- At each end of a field robot a 12 mm steel shaft sticks out lengthwise. This piece fixes the foot of an upright sensor post to it.
- Shaft: 11.97 mm across; its last 59 mm are free.
- Post foot: a flat bar 20 mm wide, its underside 29 mm above the shaft's axis. It has two M5 clearance holes 16 mm apart, in line with the shaft.
- The post must be set upright on the shaft and then locked.
- Room: steered motors swing to within 26 mm of the axis on both sides. The ground is 85 mm below the axis, and 50 mm must stay clear.
- Load: 50 N sideways at the post's foot. The robot's frame holds the post's top.
- Outdoors, two a year.

A solid block with one bore and a flat top meets the need, and at two pieces milling from 6061-T6 is the direct way.

It is 26 mm wide and 30 mm long. Its top is 29 mm above the bore's axis, to meet the foot, and its underside 12 mm below. That leaves 6 mm of metal under the 12 mm bore and 7 mm beside it, and 73 mm to the ground. Both mouths of the bore are chamfered, so it starts easily on the shaft.

Two M5 threads, 10 mm deep, take the foot's screws from above. They end 13 mm above the bore.

One M5 set screw from the side locks the block. It can be turned upright first, which a pin or flat would not allow. The 50 N knock twists it with 50 x 29 = 1.5 N m; the screw's grip against that is to be tested.

The part in build123d (millimetres):

```python
"""Nose block. The origin lies on the shaft's axis, midway along the block; z runs along the shaft and y points up."""

import math
from collections import namedtuple
from build123d import *

TYRE_D = 170
AXIS_Z = TYRE_D / 2  # height of the wheel axes and of the roll shaft
PITCH = {3: 0.5, 4: 0.7, 5: 0.8, 6: 1.0, 10: 1.5}  # ISO metric coarse threads
LEAD_IN = 0.4  # chamfer at the mouth of a seat and the end of a shaft
SHAFT_BORE = 12
BAR_Z = 114
NOSE_W, NOSE_L, NOSE_UNDER, NOSE_R, NOSE_SCREW_PITCH = 26, 30, 12, 3, 16
Bore = namedtuple("Bore", "at along d depth kind", defaults=["drilled"])


def pilot_of(hole):
    """Diameter and full depth of the drill that goes first."""
    if hole.kind == "tapped":
        return hole.d - PITCH[hole.d], hole.depth + 2 * PITCH[hole.d]
    if hole.kind == "reamed":
        return hole.d - 0.2, hole.depth + 0.6
    return hole.d, hole.depth


def half_section(points):
    """A closed outline of (radius, z) points, ready to revolve about z."""
    with BuildSketch(Plane.XZ) as section:
        with BuildLine():
            Polyline(*points, close=True)
        make_face()
    return section.sketch


def drill(holes):
    """Cuts holes, with their drill points and the lead-in of reamed ones, into the part being built."""
    for hole in holes:
        d, deep = pilot_of(hole)
        r, mouth = hole.d / 2, LEAD_IN * min(1, hole.d / 8)
        wall = [(r + mouth, 0), (r, mouth)] if hole.kind == "reamed" else [(r, 0)]
        step = [(r, hole.depth)] + ([(d / 2, hole.depth), (d / 2, deep)] if hole.kind != "drilled" else [])
        tool = Solid.revolve(half_section([(0, 0), *wall, *step, (0, deep + 0.3 * d)]).face(), 360, Axis.Z)
        add(tool.moved(Location(Plane(hole.at, z_dir=hole.along))), mode=Mode.SUBTRACT)


def into_bore(at, along, thread, bore):
    """A tapped hole from outside into a bore on the z axis."""
    return Bore(at, along, thread, math.hypot(*at[:2]) - bore / 2 + 3.5 * PITCH[thread], "tapped")


def seat(d, z0, z1):
    """Section of a through bore with a lead-in at both ends."""
    r = d / 2
    return half_section([(0, z0), (r + LEAD_IN, z0), (r, z0 + LEAD_IN), (r, z1 - LEAD_IN), (r + LEAD_IN, z1), (0, z1)])


NOSE_HOLES = [*[Bore((0, BAR_Z - AXIS_Z, s * NOSE_SCREW_PITCH / 2), (0, -1, 0), 5, 10, "tapped") for s in (-1, 1)],
              into_bore((NOSE_W / 2, 0, 0), (-1, 0, 0), 5, SHAFT_BORE)]


def nose_outline():
    with BuildSketch() as outline:
        with Locations((0, -NOSE_UNDER)):
            RectangleRounded(NOSE_W, NOSE_UNDER + BAR_Z - AXIS_Z, NOSE_R, align=(Align.CENTER, Align.MIN))
    return outline.sketch


with BuildPart() as block:
    extrude(nose_outline(), NOSE_L / 2, both=True)
    revolve(seat(SHAFT_BORE, -NOSE_L / 2, NOSE_L / 2), Axis.Z, mode=Mode.SUBTRACT)
    drill(NOSE_HOLES)

result = block.part
```
